At the bottom of its stroke, a robot's 20 mm lifting shaft is caught by a collar that lands on a rubber ring. This part holds the ring above the screw nut that drives the shaft.

Datum is the top of the nut's fixed flange, on the shaft's axis. The flange is 64 mm across with six M4 holes on 56 mm, the first at 0°, and threads below them. Inside it the nut itself turns: 40 mm in diameter, standing 17 mm high. The rubber ring is 36 mm outside, 22 inside and 10 thick; its underside needs a flat face.

From 17 mm up, a surrounding cover leaves a diameter of 57 mm. Keep the part below 30 mm, as height costs shaft length. The collar can press with 380 N while the nut is still turning, and must always come free again. 600 a year, dry and slightly greasy.

If the rubber sat on the turning nut, the collar would lock against it like a jam nut. So the seat is a hood that stands on the fixed flange and bridges the nut.

It is round throughout: 6061 bar, turned hollow and drilled. The bore is 42 mm, 1 mm clear of the nut all round, and the roof begins 2 mm above it. The roof is 6 mm thick with a 22 mm hole for the shaft, which makes the hood 25 mm high.

The body is 48 mm across. That keeps it 0.5 mm inside the heads of the M4 screws and well within the cover's 57 mm. The wall is then 3 mm, and 380 N over its 424 mm² is under 1 MPa. The six screws pass through a 6 mm foot and the nut's flange into the threads below, so one set holds both. The rubber is bonded on top.

The part in CadQuery (millimetres):

```python
"""Bumper seat. A hood on the screw nut's fixed flange: on the turning nut, the bumper would lock against the collar like a jam nut."""

import cadquery as cq

CLEAR = {2.5: 2.9, 3: 3.4, 4: 4.5, 5: 5.5, 6: 6.6, 8: 9, 10: 11}
LEAD_IN = 0.5
NUT_BODY = 48
NUT_FLANGE = 64
NUT_FLANGE_T = 6
NUT_CIRCLE = 56
SCREW_NUT_L = 45
SCREW_NUT_Z = 65
SCREW_SEAT = 87
BUMPER_BORE = 22
HOOD_BORE, HOOD_FOOT, HOOD_TOP, HOOD_GAP = 42, 6, 6, 2  # the upper bumper's seat, which stands still over the screw nut

HOOD_Z = SCREW_SEAT + NUT_FLANGE_T
HOOD_H = SCREW_NUT_Z + SCREW_NUT_L + HOOD_GAP + HOOD_TOP - HOOD_Z


def hood_section():
    foot, r, bore = NUT_FLANGE / 2, NUT_BODY / 2, HOOD_BORE / 2
    outside = [(r - LEAD_IN, HOOD_H), (r, HOOD_H - LEAD_IN), (r, HOOD_FOOT), (foot, HOOD_FOOT), (foot, 0)]
    inside = [(bore + LEAD_IN, 0), (bore, LEAD_IN), (bore, HOOD_H - HOOD_TOP), (BUMPER_BORE / 2, HOOD_H - HOOD_TOP), (BUMPER_BORE / 2, HOOD_H)]
    return outside, inside


outside, inside = hood_section()
hood = cq.Workplane("XZ").polyline(outside + inside).close().revolve(360, (0, 0, 0), (0, 1, 0))
screw_holes = (
    cq.Workplane("XY")
    .polarArray(NUT_CIRCLE / 2, 0, 360, 6)
    .circle(CLEAR[4] / 2)
    .extrude(HOOD_FOOT)
)

result = hood.cut(screw_holes)
```
